Please design the bow shell of a free-flooding model submarine for fresh water. Measure x forward from the boat's aft end, z up from the keel's sole, y from the centreline. The outer lines are given.

- Aft, at x 600: the middle hull, with 3 mm dowels at z 5.5 and 129.6.
- Forward, at x 795: the nose, 3 mm thick.
- Pressure tube: 90 mm, axis z 81, to x 625.
- Two 16 mm ballast bars: y ±10.5, z 14, to x 625.
- Planes' shaft: x 783, z 81, in 8 mm bushes 9 mm long, flanges seated at y ±32.5; 4 N a plane, 30 mm further out.
- Removable keel piece: fills the underside from x 631 to 777 up to z 42, with an M3 screw at x 771.5. Its 2 mm tongue runs aft to x 600, screwed to the bars at x 612.

Build height is 200 mm. We need 25 a year, without moulds.

Twenty-five a year without moulds means printing, and PETG stands the water. The shell is 3 mm thick and prints standing on its aft face. It is 195 mm long, and a 5 mm lip for the nose brings it to the full 200.

The underside stays open from x 631 to 777 for the keel piece. That leaves nothing at the front to screw it to, so a bridge 11 mm long and 10 high crosses the opening above z 42 and holds a heat-set insert. The keel's floor further aft is cut back 2 mm for the tongue.

Three ribs over the first 14 mm carry the tube with 0.2 mm of play, and a bed to x 625 carries the bars. The bushes need more than a 3 mm wall, so each sits in a 12 mm boss reaching 8.5 mm inward. Both seats are drilled in one line to 8.1 mm, so that the shaft turns freely.

CAD program (CadQuery, mm):

```python
"""Bow."""

import math
import cadquery as cq

LENGTH = 838
WALL = 3
BOW_JOINT = 600
NOSE_JOINT = 795
CHIN = 777
DOWEL_L = 12
DOWEL_SEAT = 3.2
DOWEL_Z = (5.5, 129.6)
LIP_LENGTH, LIP_WALL, LIP_PLAY, LIP_FOOT = 5, 1.8, 0.25, 55
MID_SECTION = (52, 30, 83, 133, 3, 2.1)
BOW_ROWS = [(BOW_JOINT, *MID_SECTION), (630, 51, 30, 82, 130, 3, 2.1), (700, 44, 25, 76, 119, 2.8, 2.3), (CHIN, 32, 19, 70, 111, 2.7, 2.6),
            (803, 25, 26, 71, 109, 2.6, 2.4), (821, 17, 40, 73, 108, 2.6, 2.2), (830, 9, 52, 75, 101, 2.4, 2), (834, 3, 63, 74, 86, 2, 2)]
NOSE_ROOM_FULL = 808
NOSE_ROOM_END = 829
CHINE = 42  # height at which the keel meets the hull
KEEL_SECTION = (0, 21, 34)
KEEL_END, TONGUE = 631, 2
TONGUE_SCREW_X = 612
BRIDGE_L = 11
BRIDGE_H = 10
KEEL_SCREW_X = CHIN - BRIDGE_L / 2
RAIL_TO, RAIL_OUT, RAIL_Z, RAIL_T = 620, 40, 39, 3
LEDGE = (616, 86, 28)  # x, z, length
LEDGE_OUT, LEDGE_T = 3, 2
RIB_W = 12
PORT_RIB_W = 26
RIB_PLAY = 0.2
HULL_PORT_DIP = 29
BAR_D = 16
BAR_Y = 10.5
BAR_Z = 14
AXIS_Z = 81
TUBE_D = 90
TUBE_TO = 625
GLUE_PLAY = 0.1
M3_LOOSE = 3.4
BUSH_D = 8
PLANE_BUSH_L = 9
INSERT_D = 4
INSERT_HOLE = 8
PLANE_X = 783
PLANE_Z = AXIS_Z
PLANE_ROOT = 34.2
PLANE_BOSS_D = 12
PLANE_BOSS_Y = 32.5


def polar(radius, angle):
    return radius * math.cos(math.radians(angle)), radius * math.sin(math.radians(angle))


def bore(at, along, d, depth):
    """What a drill takes from a point on."""
    return cq.Workplane(cq.Plane(origin=at, normal=along)).circle(d / 2).extrude(depth)


def faired(rows, count):
    """Rows at even steps, on curves that pass through the given ones without overshooting them."""
    steps = [math.hypot(b[0] - a[0], max(abs(v - u) for u, v in zip(a[1:5], b[1:5]))) for a, b in zip(rows, rows[1:])]
    rates = [[(v - u) / h for u, v in zip(a, b)] for a, b, h in zip(rows, rows[1:], steps)]
    slopes = [rates[0], *([2 * p * q / (p + q) if p * q > 0 else 0 for p, q in zip(a, b)] for a, b in zip(rates, rates[1:])), rates[-1]]
    out = []
    for i in range(count):
        s, k = i * sum(steps) / (count - 1), 0
        while k < len(steps) - 1 and s > steps[k]:
            s, k = s - steps[k], k + 1
        t, h = s / steps[k], steps[k]
        out.append(tuple((1 + 2 * t) * (1 - t) ** 2 * a + t * (1 - t) ** 2 * h * p + t * t * (3 - 2 * t) * b + t * t * (t - 1) * h * q
                         for a, b, p, q in zip(rows[k], rows[k + 1], slopes[k], slopes[k + 1])))
    return out


def between(rows, x):
    k = min(max(sum(r[0] <= x for r in rows), 1), len(rows) - 1)
    a, b = rows[k - 1], rows[k]
    return tuple(u + (v - u) * (x - a[0]) / (b[0] - a[0]) for u, v in zip(a, b))


def hull_row(x, inset=0):
    """The hull's section at x, or one that lies so far inside it."""
    _, half, bottom, widest, top, *full = between(faired(BOW_ROWS, 200), x)
    return x, half - inset, bottom + inset, widest, top - inset, *full


def hull_points(row, count=32):
    x, half, bottom, widest, top, above, below = row
    points = []
    for k in range(count):
        c, s = polar(1, 360 * k / count - 90)
        n, high = (above, top - widest) if s > 0 else (below, widest - bottom)
        r = (abs(c) ** n + abs(s) ** n) ** (-1 / n)
        points.append(cq.Vector(x, half * r * c, widest + high * r * s))
    return points


def hull_wire(row):
    points = hull_points(row)
    return cq.Wire.assembleEdges([cq.Edge.makeSpline(points, periodic=True, parameters=list(range(len(points) + 1)))])


def half_beam(x, z):
    _, half, bottom, widest, top, above, below = hull_row(x)
    n, high = (above, top - widest) if z > widest else (below, widest - bottom)
    return half * (1 - (abs(z - widest) / high) ** n) ** (1 / n)


def hull_loft(rows, ruled=False):
    return cq.Workplane(obj=cq.Solid.makeLoft([hull_wire(row) for row in rows], ruled))


def keel(x0, x1, inset=0, top=CHINE + 8):
    """The keel from x0 to x1, with its flanks carried on up into the hull."""
    sole, low, high = KEEL_SECTION
    flare = (high - low) / (CHINE - sole)
    side = [(low + flare * (z - sole) - inset * math.hypot(1, flare), z) for z in (sole + inset, top)]
    return (
        cq.Workplane("YZ", origin=(x0, 0, 0))
        .polyline([*side, *[(-y, z) for y, z in side[::-1]]])
        .close()
        .extrude(x1 - x0)
    )


def slab(x0, x1, z0=-10, z1=250):
    return cq.Workplane(origin=(x0, -150, z0)).box(x1 - x0, 300, z1 - z0, centered=False)


def lip(x, way):
    """The horseshoe spigot on which the next section is glued; it rises from the wall on a slope."""
    inner = WALL + LIP_PLAY + LIP_WALL
    return (
        hull_loft([hull_row(x - way * LIP_LENGTH, WALL / 2), hull_row(x, WALL / 2)], True)
        .union(hull_loft([hull_row(x - way, WALL + LIP_PLAY), hull_row(x + way * LIP_LENGTH, WALL + LIP_PLAY)], True))
        .cut(hull_loft([hull_row(x - way * (LIP_LENGTH + 1), WALL - 1.2), hull_row(x - way * 1.5, inner), hull_row(x + way * (LIP_LENGTH + 1), inner)], True))
        .cut(slab(x - 10, x + 10, z1=LIP_FOOT))
    )


def ledges(x, z, length):
    """A short ledge on each flank, with sloping ends."""
    root = [(x + s * length / 2, half_beam(x + s * length / 2, z) - 1) for s in (-1, 1)]
    edge = [(x + s * (length / 2 - LEDGE_OUT - 2), half_beam(x + s * (length / 2 - LEDGE_OUT - 2), z) + LEDGE_OUT) for s in (1, -1)]
    return (
        cq.Workplane(origin=(0, 0, z - LEDGE_T / 2))
        .polyline([*root, *edge])
        .close()
        .extrude(LEDGE_T)
        .mirror("XZ", union=True)
    )


def rails():
    """So much of the two side rails as lies on the bow."""
    root = KEEL_SECTION[2] - 2
    run = 1.2 * (RAIL_OUT - root)
    return (
        cq.Workplane(origin=(0, 0, RAIL_Z))
        .polyline([(BOW_JOINT, root), (RAIL_TO, root), (RAIL_TO - run, RAIL_OUT), (BOW_JOINT, RAIL_OUT)])
        .close()
        .extrude(RAIL_T)
        .mirror("XZ", union=True)
    )


def ribs(x, length, inset):
    """The three ribs that carry the tube; the lower two are the wider ones."""
    part = cq.Workplane()
    for angle, width in ((90, RIB_W), (-HULL_PORT_DIP, PORT_RIB_W), (180 + HULL_PORT_DIP, PORT_RIB_W)):
        part = part.union(
            cq.Workplane(origin=(x, 0, AXIS_Z))
            .box(length, 60, width, centered=(False, False, True))
            .rotate((x, 0, AXIS_Z), (x + 1, 0, AXIS_Z), angle)
        )
    outline = hull_wire((x, *hull_row(x + length, inset)[1:]))
    return (
        part
        .cut(bore((x, 0, AXIS_Z), (1, 0, 0), TUBE_D + 2 * RIB_PLAY, length))
        .intersect(cq.Workplane(obj=cq.Solid.extrudeLinear(outline, [], cq.Vector(length, 0, 0))))
    )


def ballast_bed():
    bars = (
        cq.Workplane("YZ", origin=(BOW_JOINT, 0, 0))
        .pushPoints([(-BAR_Y, BAR_Z), (BAR_Y, BAR_Z)])
        .circle(BAR_D / 2 + RIB_PLAY)
        .extrude(TUBE_TO - BOW_JOINT)
    )
    return keel(BOW_JOINT, TUBE_TO, 1, BAR_Z - 3).cut(bars)


def dowel_seats(x):
    return (
        cq.Workplane("YZ", origin=(x - DOWEL_L / 2 - 0.5, 0, 0))
        .pushPoints([(0, z) for z in DOWEL_Z])
        .circle(DOWEL_SEAT / 2)
        .extrude(DOWEL_L + 1)
    )


def bow_skin():
    return hull_loft(faired(BOW_ROWS, 40))


def bow_shell():
    room = [(BOW_JOINT - 1, *hull_row(BOW_JOINT, WALL)[1:]), *(hull_row(x, WALL) for x in (KEEL_END - 1, 665, 700, 740, CHIN - 8, NOSE_JOINT - 8, NOSE_JOINT + LIP_LENGTH / 2, NOSE_ROOM_FULL)),
            (NOSE_ROOM_END, 2, 60, 77, 95, 2, 2)]
    return bow_skin().union(keel(BOW_JOINT, KEEL_END)).cut(hull_loft(room, True))


bow = (
    bow_shell()
    .intersect(slab(BOW_JOINT, NOSE_JOINT))
    .cut(keel(BOW_JOINT - 1, KEEL_END + 1, WALL))
    .cut(slab(KEEL_END, CHIN, z1=CHINE))
    .union(ballast_bed())
    .cut(slab(BOW_JOINT - 1, KEEL_END + 1, z1=TONGUE))
)

# A bridge over the open bottom takes the forward keel's screw
bridge = hull_loft([hull_row(x, 1) for x in (CHIN - BRIDGE_L, CHIN)], True).intersect(slab(BOW_JOINT, LENGTH, CHINE, CHINE + BRIDGE_H))
bow = bow.union(bridge).cut(bore((KEEL_SCREW_X, 0, CHINE), (0, 0, 1), INSERT_D, INSERT_HOLE))

bow = (
    bow.union(lip(NOSE_JOINT, 1))
    .union(ribs(BOW_JOINT, 14, 0.6))
    .cut(dowel_seats(BOW_JOINT))
    .union(rails())
    .union(ledges(*LEDGE))
)
for side in (-1, 1):
    bow = bow.union(bore((PLANE_X, side * PLANE_BOSS_Y, PLANE_Z), (0, -side, 0), PLANE_BOSS_D, PLANE_BUSH_L - 0.5))
    bow = bow.cut(bore((TONGUE_SCREW_X, side * BAR_Y, 0), (0, 0, 1), M3_LOOSE, 8))
bow = bow.cut(bore((PLANE_X, -PLANE_ROOT, PLANE_Z), (0, 1, 0), BUSH_D + GLUE_PLAY, 2 * PLANE_ROOT))

result = bow
```
